A fuel tank hangs between two frame rails of a mower, and one of these parts carries each end. Datum: the tank's end face, at the height of the rail's top.

- Tank end: a flat steel plate 60 mm wide, from 50 mm below the datum to 100 above.
- Rail: a 50 mm square tube, 32 mm from the tank. Its corners have a radius of 5 mm, so its flat top is 40 mm wide and starts 37 mm from the tank.
- An M8 bolt with a 16 mm washer goes down through the rail, 57 mm from the tank.
- Tank and frame are both welded, so their widths vary by a millimetre or so.
- The full tank weighs 9.5 kg. With shocks of 3 g, each end carries 140 N.
- Make 400 a year.

An angle does the job: one leg up the tank's end, one out over the rail. It is 3 mm S235, laser-cut and folded once.

The upright leg is 40 mm high and 48 wide, which leaves 6 mm of the end plate on each side for a weld. The flat leg reaches out 74 mm, so 37 mm of it lies on the rail's flat top and 9 mm remains beyond the washer.

Over the 37 mm from the tank to that flat it works as a cantilever: 140 N × 37 mm = 5.2 N m. The modulus is 48 × 3² / 6 = 72 mm³, so the stress is 72 MPa.

The bolt's hole is a slot, 9 mm wide and 12 long, that runs across the mower. With one at each end, the tank can take up the difference between two weldments without being forced.

CAD program (build123d, mm):

```python
"""Tank foot."""

from math import atan2, cos, degrees, pi, radians, sin
from build123d import *

CLEAR = {3: 3.4, 4: 4.5, 5: 5.5, 6: 6.6, 8: 9, 10: 11, 12: 13.5, 16: 17.5}  # clearance holes, ISO 273
SLOT_PLAY = 3
RAIL_Y = 390
TANK_HALF = 330
TANK_END_T = 3
TANK_FOOT = (74, 40, 3, 48)


def polar(r, angle, centre=(0, 0)):
    return centre[0] + r * cos(radians(angle)), centre[1] + r * sin(radians(angle))


def outline(*corners, mode=Mode.ADD):
    """Adds a polygon to the open sketch; a corner's third number is its radius."""
    points = [c[:2] for c in corners]
    if sum(a[0] * b[1] - a[1] * b[0] for a, b in zip(points, points[1:] + points[:1])) < 0:
        points.reverse()
    face = Face(Wire.make_polygon(points))
    for x, y, *radius in corners:
        if radius and radius[0]:
            face = face.fillet_2d(radius[0], [face.vertices().sort_by_distance((x, y, 0))[0]])
    add(face, mode=mode)


def folded(t, r, *points):
    """Adds the section of a sheet that lies to the left of the points, bent with the inner radius r."""
    ways = [atan2(b[1] - a[1], b[0] - a[0]) for a, b in zip(points, points[1:])]
    near, far = [], []
    for (x, y), before, after in zip(points, ways[:1] + ways, ways + ways[-1:]):
        turn = (after - before + pi) % (2 * pi) - pi
        radii = (0, 0) if not turn else (r + t, r) if turn > 0 else (r, r + t)
        near.append((x, y, radii[0]))
        far.append((*polar(t / cos(turn / 2), degrees(before + turn / 2) + 90, (x, y)), radii[1]))
    outline(*near, *far[::-1])


reach, high, t, width = TANK_FOOT
with BuildPart() as foot:
    with BuildSketch(Plane.YZ):
        folded(t, t, (0, high), (0, 0), (reach, 0))
    extrude(amount=width / 2, both=True)
    with BuildSketch():
        with Locations((0, RAIL_Y - TANK_HALF - TANK_END_T)):
            SlotCenterToCenter(SLOT_PLAY, CLEAR[8], rotation=90)
    extrude(amount=t, mode=Mode.SUBTRACT)

result = foot.part
```
